A servo motor's resolver and inner plugs need a rear cover that service staff can take off.
- Datum: the motor housing's rear rim face; distances run rearward.
- The housing has a spigot 68.7 mm across and 4.5 long, with a 1.5 mm O-ring in a groove from 1.0 to 3.1. The cover must seal on it.
- Three M3 threads in the spigot's end face, on a 58 mm circle, at 84°, 204° and 324° from the lead side.
- The spinning shaft ends at 34.5, on the axis. Wires loop round the resolver out to a radius of 21.5; at 0°, 120° and 240° plugs and wires stand out to 31.5. Screw heads stand out to 31 at 60°, 180° and 300°, the resolver clamp's lugs to 27 at 40°, 160° and 280°, and an earth screw with its tag to 31.5 between 19° and 37°.
- Room: 80 mm across, ending at 55.
- The greased O-ring holds the cover with about 50 N when it is pulled.
- IP40; 45 °C outside, warmer within; flame-retardant.
- 10,000 a year.

The cover carries no load but its screws, so I mould it in flame-retardant, glass-filled PBT, which keeps its shape in the heat. The round wall is 2.8 mm thick and the end 2.5 mm. With 38 mm of length the end clears the shaft by 1.2 mm.

If the rim and the screw points both touched, the screws would bend the cover. It therefore stands on three towers only, whose feet lie 4.3 mm inside the rim, and the rim stays 0.2 mm clear of the housing. The O-ring seals on the 69 mm bore, which has a lead-in, so the gap does no harm.

Each tower is hollow from behind, down to a 2.5 mm foot, so short M3 screws do. The towers join the wall and stay outside a radius of 23 mm, clear of the wires, and they pass the nearest screw heads by 2.8 mm. Walls lean 0.75° and towers 0.5° to leave the mould.

Two notches, 6 mm wide and 1.2 high, let a screwdriver start the cover against the O-ring's grip.

The model, in build123d:

```python
"""Cap. z runs rearward from its own rim, which lies 0.2 behind the housing's rim face; x points to the lead side, and y is up.

CASE_L and BACK_Z are the housing's rim face and its spigot's end, both measured from the housing's front.
"""

import math
from build123d import *

PAD_R = 2
VALLEY_R = 1
LEAD_IN = 0.5
M3_HOLE = 3.4
CASE_L = 29
BACK_Z = 33.5
CAP_BORE = 69
CAP_L, CAP_D, CAP_ACROSS, CAP_RIDGE_W, CAP_DRAFT, CAP_EDGE = 38, 74.6, 75, 28, 0.75, 1.5
CAP_END_T, CAP_GAP = 2.5, 0.2  # it stands on its screw towers, and its rim stays clear
PRY_W, PRY_H, PRY_DEEP = 6, 1.2, 1.8  # a notch for a screwdriver in each side ridge
CAP_PCD = 58
CAP_TURN = 84
TOWER_W, TOWER_FOOT, WELL_W, WELL_L, TOWER_DRAFT = 11, 2.5, 7.4, 1.4, 0.5
TOWER_Z = BACK_Z - CASE_L - CAP_GAP


def tan(degrees):
    return math.tan(math.radians(degrees))


def polar(r, degrees):
    return r * math.cos(math.radians(degrees)), r * math.sin(math.radians(degrees))


def circle_of(d, count=3, start=0):
    """Evenly spaced points on a pitch circle."""
    return [polar(d / 2, start + 360 * k / count) for k in range(count)]


def section(*points):
    """A half section to revolve about z, from (diameter, z) corners."""
    with BuildSketch(Plane.XZ) as half:
        with BuildLine():
            Polyline(*[(d / 2, z) for d, z in points], close=True)
        make_face()
    return half.sketch


def on_circle(sketch, d):
    """The corners of a sketch that lie on a circle about its origin."""
    return sketch.vertices().filter_by(lambda v: abs(math.hypot(v.X, v.Y) - d / 2) < 1e-4)


def cross(d, across, side_w, top_w, blend=VALLEY_R):
    """The body's outline: a circle with a flat pad on each of four sides."""
    with BuildSketch() as outline:
        Circle(d / 2)
        RectangleRounded(across, side_w, PAD_R)
        RectangleRounded(top_w, across, PAD_R)
        fillet(on_circle(outline, d).filter_by(lambda v: min(abs(v.X), abs(v.Y)) > 1), blend)
    return outline.sketch


def drafted(outline, length, angle):
    """A prism whose walls lean in from the plane of its outline."""
    with BuildPart() as prism:
        extrude(outline, length)
        draft(prism.faces().sort_by(Axis.Z)[1:-1], Plane(outline.face()), angle)
    return prism.part


def pry_notches():
    with BuildPart() as notches:
        with BuildSketch():
            with PolarLocations(CAP_ACROSS / 2, 2):
                RectangleRounded(2 * PRY_DEEP, PRY_W, LEAD_IN)
        extrude(amount=PRY_H)
    return notches.part


foot, roof = TOWER_Z, CAP_L - CAP_END_T
bore = lambda z: CAP_BORE + 2 * (foot / 2 - z) * tan(CAP_DRAFT)
with BuildPart() as room:
    revolve(section((0, 0), (bore(0) + LEAD_IN, 0), (bore(LEAD_IN), LEAD_IN), (bore(roof), roof), (0, roof)), Axis.Z)
    fillet(room.faces().sort_by(Axis.Z)[-1].outer_wire().edges(), CAP_EDGE)
    with BuildSketch(Plane.XY.offset(roof)):  # three screw towers, joined to the wall
        with PolarLocations(CAP_PCD / 2 + TOWER_W / 2, 3, CAP_TURN):
            SlotCenterToCenter(TOWER_W, TOWER_W + 2 * (roof - foot) * tan(TOWER_DRAFT))
    extrude(amount=foot - roof, taper=TOWER_DRAFT, mode=Mode.SUBTRACT)
with BuildPart() as cap:
    add(drafted(cross(CAP_D, CAP_ACROSS, CAP_RIDGE_W, CAP_RIDGE_W), CAP_L, CAP_DRAFT))
    fillet(cap.faces().sort_by(Axis.Z)[-1].edges(), CAP_EDGE)
    add(room.part, mode=Mode.SUBTRACT)
    with BuildSketch(Plane.XY.offset(CAP_L)):  # wells for the screw heads
        with PolarLocations(CAP_PCD / 2 + WELL_L / 2, 3, CAP_TURN):
            SlotCenterToCenter(WELL_L, WELL_W + 2 * (CAP_L - foot - TOWER_FOOT) * tan(TOWER_DRAFT))
    extrude(amount=foot + TOWER_FOOT - CAP_L, taper=TOWER_DRAFT, mode=Mode.SUBTRACT)
    with Locations(*circle_of(CAP_PCD, 3, CAP_TURN)):
        Hole(M3_HOLE / 2)
    add(pry_notches(), mode=Mode.SUBTRACT)

result = cap.part
```
